Design the clockwise propeller (seen from above) for a 1.2 kg drone that carries a 0.3 kg camera. Each drone has two, so 10,000 a year.

It should give 3.7 N in hover and about 8 N at 8,000 rpm, from a motor with 0.15 N m of lasting torque. It sits on a 10 mm seat, which is height zero. From there rise a 7 mm boss with flats 5.5 mm apart, 4 mm high, and an M5 stud that ends at 13.5 mm. A washer and spring, together 1.55 mm high, and a nut needing about 6 mm of stud clamp the hub with 330 N. Screw heads reach to 0.1 mm under the seat, out to 10 mm radius.

When the arms fold, the body's nose comes within 148 mm of the axis, and the neighbouring arm lies parallel, 88 mm away. The propeller stays on.

Two blades, because only a two-bladed propeller can lie along the folded arm and keep clear of its neighbour 88 mm away. The diameter is 241 mm, so the tip passes the nose with 27 mm to spare. Its pitch is 114 mm. Thrust still has to be measured.

The twisted, tapering blade calls for injection moulding, and glass-filled nylon keeps it stiff at a tip speed of 101 m/s. Seen from above, the blade widens to 26 mm at 70 mm radius and then narrows to the tip. Thickness falls from 4.2 mm at the root, where bending is greatest, to 1.1 mm. Edges keep a 0.7 mm land so that the mould fills. Where the blades meet the hub, a radius of 0.5 mm runs all round, because a crack could start in a sharp corner there and throw a blade. The hub stands far enough above and below the blades to take it.

The hub is 12 mm across and 6 high, which leaves the nut its 6 mm of stud. A recess with flats 5.7 mm apart takes the torque, and the 5.1 mm bore passes the stud.

CAD program (CadQuery, mm):

```python
"""Propeller CW."""

import math
import cadquery as cq

DRIVE_D = 7
DRIVE_FLATS = 5.5
DRIVE_H = 4
HUB_D, HUB_H, HUB_PLAY, HUB_BORE, PROP_PITCH = 12, 6, 0.2, 5.1, 114  # 9.5 x 4.5 inch
BLADE = [  # radius, width in plan, thickness, height of the chord over the seat
    (4, 7, 4.2, 2.2), (9, 6.5, 4, 2.3), (16, 7.5, 3.4, 3), (25, 14, 2.8, 3.7), (38, 21, 2.5, 4), (54, 25.5, 2.3, 3.8), (70, 26, 2.1, 3.5), (86, 24, 1.8, 3.2), (101, 19.5, 1.6, 3), (112, 14, 1.4, 3), (118, 9, 1.2, 3), (120.5, 4, 1.1, 3)]
BLADE_EDGE, BLADE_LEAD = 0.7, 0.48  # land of the edges; share of the width ahead of the axis
ROOT_R, ROOT_TWIST = 32, 20  # radius of the steepest section; length over which the twist runs out at the hub
ROOT_BLEND = 0.5  # radius all round where a blade meets the hub, so that no crack starts there


def blade_chord(r, width, high):
    """Leading and trailing edge (y, z) of an anticlockwise blade that points along +x."""
    slope = PROP_PITCH / (2 * math.pi * max(r, ROOT_R)) * min((r - BLADE[0][0]) / ROOT_TWIST, 1)
    return [(y, high + y * slope) for y in (width * BLADE_LEAD, width * (BLADE_LEAD - 1))]


def blade_section(r, width, thick, high, hand):
    (y0, z0), (y1, z1) = blade_chord(r, width, high)
    at = lambda share, rise: cq.Vector(r, hand * (y0 + (y1 - y0) * share), z0 + (z1 - z0) * share + rise)
    land, belly = BLADE_EDGE / 2, max(thick - 2.6, 0) / 2 + 0.05
    camber = thick - BLADE_EDGE - belly
    back = [at(share, land + camber * full) for share, full in ((0, 0), (0.1, 0.62), (0.33, 1), (0.66, 0.7), (1, 0))]
    face = [at(1, -land), at(0.5, -land - belly), at(0, -land)]
    return cq.Wire.assembleEdges([
        cq.Edge.makeSpline(back, parameters=[0, 0.14, 0.36, 0.67, 1]),
        cq.Edge.makeLine(back[-1], face[0]),
        cq.Edge.makeSpline(face, parameters=[0, 0.5, 1]),
        cq.Edge.makeLine(face[-1], back[0]),
    ])


hand = -1

blade = cq.Workplane(obj=cq.Solid.makeLoft([blade_section(*row, hand) for row in BLADE]))
prop = (
    cq.Workplane("XY")
    .circle(HUB_D / 2)
    .extrude(HUB_H)
    .rotate((0, 0, 0), (0, 0, 1), 90)  # turned so that its seam lies between the blades
    .union(blade)
    .union(blade.rotate((0, 0, 0), (0, 0, 1), 180))
)
hub = prop.faces("%CYLINDER").val()
prop = prop.newObject([edge for root in hub.innerWires() for edge in root.Edges()]).fillet(ROOT_BLEND)

drive = (  # two flats take the torque
    cq.Workplane("XY")
    .circle((DRIVE_D + HUB_PLAY) / 2)
    .extrude(DRIVE_H + 0.3)
    .intersect(cq.Workplane("XY").rect(DRIVE_FLATS + HUB_PLAY, HUB_D).extrude(DRIVE_H + 0.3))
)
bore = cq.Workplane("XY").circle(HUB_BORE / 2).extrude(HUB_H)

result = prop.cut(drive).cut(bore)
```
